- Plugs the free end of a robot vacuum's roller and is the shaft that it turns on there.
- Datum: the end face of the roller's tube, x outward.
- Tube: ABS, bore 16 mm, outside 20 mm, with a rubber sleeve of 23 mm.
- Bearing cap: nylon, blind bore 6 mm, its face at x 3 and its floor at x 10.9.
- Housing wall: inner face at x 3.2. The roller tilts by 11° past it when it is taken out.
- 1300 rpm, a few newtons, no torque, no grease; hair and dust.
- The user must be able to pull the piece off by hand to strip hair, and push it back.
- Volume: 200,000 a year.

Acetal runs dry against nylon, and at 1300 rpm a 5.84 mm journal slides at only 0.4 m/s. The piece is injection moulded.

The journal has 0.16 mm of play in the cap's bore and stops 0.4 mm short of its floor. The plug is 8 mm long and 15.9 mm across, a slip fit with 0.1 mm of play in the tube, which is enough since it carries no torque. A press fit of only 0.09 mm over the bore is too tight to pull off by hand: such a plug bears on the tube at about 1.6 MPa over 377 mm², some 600 N, and at a friction of 0.2 it takes about 120 N to pull. Fingers on the smooth journal manage some 30 N. The slip fit has a price: the piece can drop out once the roller is out of the robot. The pull that frees it is to be tested. The cap keeps it in while the roller runs.

A 21 mm flange stops it on the tube. Its outer face is coned, so its rim clears the housing when the roller tilts. The plug is a cup with a 1.8 mm wall and the journal has a 2.4 mm core hole, which avoids thick sections that would sink.

CAD program (FreeCAD, mm):

```python
"""Roller idle end. Its z is the brief's x, but starts 1 mm outside the tube's end face, which lies at z -1."""

import math
import FreeCAD as App
import Part
from FreeCAD import Vector

DRAFT = 0.6  # degrees
PLAY = 0.1  # of the plug in the tube
ROLLER_HALF = 78
ROLLER_TUBE = (20, 16)


def spun(*profile):
    """Corners (r, z), revolved about an upright axis."""
    corners = [Vector(r, 0, z) for r, z in profile]
    outline = Part.Face(Part.makePolygon(corners + corners[:1]))
    return outline.revolve(Vector(0, 0, 0), Vector(0, 0, 1), 360)


def lean(height, draft=DRAFT):
    """What a wall loses to its draft over this height."""
    return height * math.tan(math.radians(draft))


TUBE_HALF = ROLLER_HALF - 1


def roller_plug(over):
    """Its flange is coned, to clear the housing while the roller swings out."""
    bore, end = (ROLLER_TUBE[1] + over) / 2, TUBE_HALF - ROLLER_HALF
    return spun((0, 1.6), (4.5, 1.6), (10.5, 0.2), (10.5, end), (bore, end), (bore, end - 7.5), (bore - 0.4, end - 8), (bore - 1.8, end - 8), (bore - 1.9, end), (0, -0.4))


def make_roller_idle_end():
    plug = roller_plug(-PLAY)  # slips off for removing hair; in use the bearing cap traps it
    pin = spun((0, 1.6), (2.92, 1.6), (2.92, 9), (2.5, 9.5), (0, 9.5))
    depth = 7.5 + 0.6
    hole = Part.makeCone(1.2, 1.2 - lean(depth), depth, Vector(0, 0, -0.6))
    return plug.fuse(pin).removeSplitter().cut(hole)


result = make_roller_idle_end()
Part.show(result)
```
